- Joins the two side beams of a wheeled robot cart and carries the deck under the robot's pedestal.
- The beams are 76.2 mm square steel tubes with corners rounded to 12.7 mm; their inner faces are 761.8 mm apart.
- The deck lies on the beams and on this part, so its top must be level with theirs. Nothing may hang below the beams.
- The deck is held by M6 screws 130 mm to each side of the middle.
- Two of these members stand 114 mm apart under the pedestal. Its peak moment of 802 Nm puts 7.0 kN on each, up or down; weight adds 0.5 kN. Take both at mid-length.
- Indoors, dry, with knocks from feet and trolleys.
- 450 a year.

The part is a short beam under a load that reverses. Steel tube suits it: it is sawn to 761.8 mm and welded between the beams, with no tooling. Along the top the sawn end faces the beams' rounded corners, and the gap widens from 1.7 mm at the inside of the wall to 12.7 mm at the surface. This groove is filled with weld and ground flush, so that the deck lies flat.

I lay a 76.2 × 38.1 mm section flat. The wide face gives the deck a broad seat, and the tube takes half the beams' depth. The wall is 6.35 mm. Taken as simply supported, 7.5 kN at mid-length gives 7,500 × 762 / 4 = 1.43 kNm. With its rounded corners the section modulus is about 12,200 mm³, so the stress is near 120 MPa, half the yield of S235. Welded ends lower it further.

The wall also holds the deck's threads: M6 gets 6.35 mm of steel, about one diameter, so no nuts are needed inside a closed tube. The two holes lie 130 mm from the middle, away from the highest bending. All the tubes are drilled alike, so any one fits any place.

The part in CadQuery (millimetres):

```python
"""Cross tube."""

import cadquery as cq

BEAM = 76.2
BEAM_Y = 419
CROSS = (76.2, 38.1)
CROSS_WALL = 6.35
CROSS_R = 12.7
CROSS_SCREW_Y = 130


def box_tube(wide, high, wall, radius, length):
    """A rounded box tube along y, centred on the origin."""
    outer = cq.Workplane("XY").box(wide, length, high).edges("|Y").fillet(radius)
    inner = (
        cq.Workplane("XY")
        .box(wide - 2 * wall, length, high - 2 * wall)
        .edges("|Y")
        .fillet(radius - wall)
    )
    return outer.cut(inner)


CROSS_HALF = BEAM_Y - BEAM / 2

tube = box_tube(*CROSS, CROSS_WALL, CROSS_R, 2 * CROSS_HALF)

screw_holes = (
    cq.Workplane("XY", origin=(0, 0, CROSS[1] / 2))
    .pushPoints([(0, -CROSS_SCREW_Y), (0, CROSS_SCREW_Y)])
    .circle(6 / 2)
    .extrude(-CROSS_WALL)
)

result = tube.cut(screw_holes)
```
